This is the housing for the elbow joint of a bench robot arm; we need 250 a year.

Take the joint's axis as z, with z = 0 at the drive's output face. The drive enters from below. Its 115 mm flange seats at z = 21 on six M4 screws, on a 102 mm circle starting at 30 degrees. Behind the flange its body is 90 mm across, with a 3 mm motor lead standing out at 300 degrees. Its circuit board and plugs end at z = 122 and must be reachable in service.

The next link turns directly below z = 0. The upper arm enters from +x: a spigot 95.98 mm across and 12 mm long, its mouth at x = 140, z = 68. It has twelve radial M4 threads 6 mm inside the mouth, the first at 15 degrees. A 4 mm cable runs from the board into the arm.

The drive's peak is 157 N·m about z. Indoor use, with knocks.

The housing turns a drive's torque through a right angle into the arm, and must stay hollow for the cable. A sand casting in A356 with one core gives that shape; only the seats, the rim and the holes are machined.

The barrel and the side branch have 4 mm walls and meet in an 18 mm blend, which spreads the load at the corner. Round the drive's flange the wall is solid, at least 6.5 mm thick. The flange seats on an 8 mm ledge, with a 10 mm notch at 300 degrees that lets the motor lead past.

The arm's socket is bored 96 mm, 0.02 over the spigot, in a 6 mm collar. Twelve countersunk screws draw the collar down on the spigot. At 157 N·m the worst carries 2 × 157 / (12 × 0.048) = 545 N.

The back is cut off at z = 134 on a 20 degree slope, just beyond the plugs, with three M3 bosses for a cover.

The model, in CadQuery:

```python
"""Elbow."""

import math
import cadquery as cq

M3, M4 = 3, 4
CLEAR = {M4: 4.5}

# The joint's drive. z runs from the reducer's output face into the housing.
FLANGE_D, FLANGE_PCD, BODY_D, SEAT = 115, 102, 90, 21
JOINT_SCREWS = 6
LEAD_ANGLE = 300
LEAD_NOTCH = 10  # lets the motor's lead pass the reducer's seat as the drive goes in
HUB_T = 12
SOCKET_WALL = 6
SOCKET_FLOOR = 4
SOCKET_LEDGE = 3
BAND_W, SEAM_GAP = 12, 1
RADIAL_Z = 6
RADIAL_SUNK = 0.3
SUNK_HEAD_D = 9
SHOULDER_HUB = 96
WALL, LEDGE_T, STOCK = 4, 8, 2
COVER_BOSS_D = 10
COVER_BOSS_H = 6
ELBOW_RISE, ELBOW_REACH = 68, 140
ELBOW = [(SEAM_GAP, 65.5), (55, 67.5), (110, 66), (155, 55), (184, 33), (192, 0)]
ELBOW_BRANCH = [(0, 76, 70, 61), (55, 76, 70, 60), (95, 71, 63, 57.5), (ELBOW_REACH - BAND_W, ELBOW_RISE, 55.5, 55.5)]
HEAVY_SCREWS = 12
NOSE_D = 129
BLEND = 18
COVER_SPOTS = [(-63, 0), (27, 50), (27, -50)]


def heading(x, z, angle):
    """A place whose z is turned from +z toward +x."""
    return cq.Plane(cq.Location((x, 0, z), (0, angle, 0)))


def rod(d, low, high, place="XY"):
    return cq.Workplane(place).workplane(offset=low).circle(d / 2).extrude(high - low)


def barrel(rows, wall=0.0):
    """A smooth round body along z, less a wall. A last radius of 0 closes it in a dome."""

    def ends(points):
        return [(points[1] - points[0]).normalized(), cq.Vector(1, 0, 0)]

    points = [cq.Vector(-radius, z, 0) for z, radius in rows]
    if wall:
        curve = cq.Edge.makeSpline(points, ends(points))
        # the spline's parameter at a point is the length of the chords before it
        chords = [(b - a).Length for a, b in zip(points, points[1:])]
        tangents = [curve.tangentAt(sum(chords[:k]), mode="parameter") for k in range(len(points))]
        points = [point + tangent.cross(cq.Vector(0, 0, 1)) * wall for point, tangent in zip(points, tangents)]
    return (
        cq.Workplane("XZ")
        .spline(points, tangents=ends(points))
        .lineTo(0, points[0].y)
        .close()
        .revolve(360, (0, 0, 0), (0, 1, 0))
    )


def limb(rows, wall=0.0):
    """A smooth body along x through oval sections, less a wall."""
    ovals = []
    for k, (x, z, high, wide) in enumerate(rows):
        before, after = rows[max(k - 1, 0)], rows[min(k + 1, len(rows) - 1)]
        top, bottom = (
            wall * math.hypot(1, (after[1] - before[1] + side * (after[2] - before[2])) / (after[0] - before[0]))
            for side in (1, -1)
        )
        plane = cq.Plane(origin=(x, 0, z + (bottom - top) / 2), xDir=(0, 0, -1), normal=(1, 0, 0))
        stretch = cq.Matrix([[high - (top + bottom) / 2, 0, 0, 0], [0, wide - wall, 0, 0], [0, 0, 1, 0]])
        circle = cq.Wire.makeCircle(1, cq.Vector(0, 0, 0), cq.Vector(0, 0, 1))
        ovals.append(circle.transformGeometry(stretch).moved(cq.Location(plane)))
    return cq.Workplane(obj=cq.Solid.makeLoft(ovals))


def flowing(wall, blend):
    """The bodies as one, with a blend where they meet."""
    return (
        barrel(ELBOW, wall)
        .union(limb(ELBOW_BRANCH, wall))
        .edges("not (<Z or >X)")
        .filter(lambda edge: edge.BoundingBox().ylen > 1)  # leaves out the seams, which lie in y = 0
        .fillet(blend)
    )


socket = heading(ELBOW_REACH, ELBOW_RISE, 90)  # lies in the socket's mouth and looks out
rim = heading(0, 134, -20)
collar = SHOULDER_HUB + 2 * SOCKET_WALL

# What the sand core leaves free.
cover_bosses = (
    cq.Workplane(rim)
    .workplane(offset=-COVER_BOSS_H)
    .pushPoints(COVER_SPOTS)
    .circle(COVER_BOSS_D / 2)
    .extrude(11 * COVER_BOSS_H)
)
room = (
    flowing(WALL, BLEND + WALL)
    .cut(rod(NOSE_D, -WALL, SEAT + LEDGE_T))
    .union(rod(BODY_D - 2 * STOCK, -WALL, SEAT + LEDGE_T + 1))
    .cut(rod(collar + WALL, -HUB_T - SOCKET_FLOOR, 0, socket))
    .union(rod(SHOULDER_HUB - 2 * SOCKET_LEDGE, -HUB_T - SOCKET_FLOOR - 1, 2 * WALL, socket))
    .cut(cover_bosses)
)

casting = (
    flowing(0, BLEND)
    .cut(rod(600, 0, 300, rim))
    .union(rod(collar, -HUB_T - 1, 0, socket))
    .cut(room)
)

# The drive's seat, lead notch and screws
lead = math.radians(LEAD_ANGLE)
seat = cq.Workplane("XY", origin=(0, 0, SEAT))
notch = (
    seat.moveTo(BODY_D / 2 * math.cos(lead), BODY_D / 2 * math.sin(lead))
    .circle(LEAD_NOTCH / 2)
    .extrude(LEDGE_T + 0.5)
)
flange_screws = (
    cq.Workplane("XY", origin=(0, 0, SEAT))
    .polarArray(FLANGE_PCD / 2, 30, 360, JOINT_SCREWS)
    .circle(M4 / 2)
    .extrude(LEDGE_T + 0.5)
)
cover_screws = cq.Workplane(rim).pushPoints(COVER_SPOTS).circle(M3 / 2).extrude(-COVER_BOSS_H)
casting = (
    casting.cut(rod(FLANGE_D + 1, 0, SEAT))
    .cut(rod(BODY_D, 0, SEAT + LEDGE_T + 0.5))
    .cut(notch)
    .cut(flange_screws)
    .cut(cover_screws)
)

# The socket's bore and its countersunk radial screws
cone, hole = SUNK_HEAD_D + 4 * RADIAL_SUNK, CLEAR[M4]
countersink = (
    cq.Workplane("XY")
    .polyline([
        (RADIAL_SUNK, 0),
        (-SOCKET_WALL - 1, 0),
        (-SOCKET_WALL - 1, hole / 2),
        (RADIAL_SUNK - (cone - hole) / 2, hole / 2),
        (RADIAL_SUNK, cone / 2),
    ])
    .close()
    .revolve(360, (0, 0, 0), (1, 0, 0))
    .val()
)
radial_screws = (
    cq.Workplane(socket)
    .workplane(offset=-RADIAL_Z)
    .polarArray(collar / 2, 180 / HEAVY_SCREWS, 360, HEAVY_SCREWS)
    .eachpoint(lambda spot: countersink.moved(spot), useLocalCoordinates=True)
)

result = casting.cut(rod(SHOULDER_HUB, -HUB_T, 0, socket)).cut(radial_screws)
```
